A standard hobby servo turns a small robot arm, and this part holds it on top of a square pedestal. Dimensions are in mm from the servo's shaft axis.
- The pedestal is 70 mm square over its walls, centred on (0, 10). Its M3 threads lie at (±22.5, -20), (±22.5, 40), (±30, -12.5) and (±30, 32.5).
- The servo case is 20 mm wide in x and runs from y = -10 to 30. It must hang inside the pedestal, with its ears above.
- The ears take M4 screws at (±5, -14.25) and (±5, 34.25), with nuts below.
- The servo stalls at 1.67 N m, and a palm can press down with 50 N at (-25.5, 0), on one side of the turret that the servo carries.
- It has to lift off with the servo attached.
- Yearly need: 3,000.

The servo's ears and the pedestal's tabs both need a flat seat, so this is one flat piece: 5052-H32, 1.5 mm thick, cut by laser, 70 mm square with 4 mm corners.

The ears lie on top, so weight and palm pressure push them onto the sheet instead of hanging on the screws. The palm presses to one side, though, and tips the servo with 50 x 25.5 = 1275 N mm, half of it at each end. Over ear screws 10 mm apart that pulls the far ones with 64 N at most, which is little for M4. The window is 20.6 x 40.6 mm, 0.3 mm clear of the case all round.

At each end a strip 14.7 mm wide is left between window and edge. The palm presses nearer the front ears, so the front strip takes 50 x 34.25 / 48.5 = 35 N, as two 17.7 N loads 17.5 mm from the pedestal's screws. These stand 45 mm apart, so the tipping adds 638 / 45 = 14.2 N to the one on the palm's side. At the 4.3 mm screw hole there that makes (17.7 + 14.2) x 17.5 = 558 N mm / 3.9 mm³ = 143 MPa, and 5052-H32 yields at about 190 MPa. Stall torque puts 1.67 / (4 x 0.0248) = 17 N on each ear screw.

The eight outer holes are 3.4 mm, which gives the M3 screws room to find threads in four separate walls.

CAD program (build123d, mm):

```python
"""Pedestal cover."""

from build123d import *

SHEET = 1.5
CLEAR = {1.6: 1.8, 2: 2.2, 2.5: 2.7, 3: 3.4, 4: 4.3}
PEDESTAL = 70
PEDESTAL_Y = 10
TAB_HOLE, TAB_INSET = 22.5, 5
COVER_R = 4
PEDESTAL_HOLES = [(sx * a, PEDESTAL_Y + sy * b) for a, b in ((TAB_HOLE, PEDESTAL / 2 - TAB_INSET), (PEDESTAL / 2 - TAB_INSET, TAB_HOLE)) for sx in (1, -1) for sy in (1, -1)]
SERVO_L, SERVO_W, SERVO_AXIS = 40, 20, 10  # standard servo case; the shaft stands SERVO_AXIS from one end
YAW_MID = SERVO_L / 2 - SERVO_AXIS
YAW_HOLES = [(x, YAW_MID + y) for x in (5, -5) for y in (24.25, -24.25)]  # standard servo seat, 48.5 x 10
SEAT_PLAY = 0.3  # a side, round a servo case

with BuildPart() as cover:
    with BuildSketch():
        with Locations((0, PEDESTAL_Y)):
            RectangleRounded(PEDESTAL, PEDESTAL, COVER_R)
        with Locations((0, YAW_MID)):  # standard servo window
            RectangleRounded(SERVO_W + 2 * SEAT_PLAY, SERVO_L + 2 * SEAT_PLAY, 1, mode=Mode.SUBTRACT)
    extrude(amount=SHEET)
    with Locations(*PEDESTAL_HOLES):
        Hole(CLEAR[3] / 2)
    with Locations(*YAW_HOLES):
        Hole(CLEAR[4] / 2)

result = cover.part
```
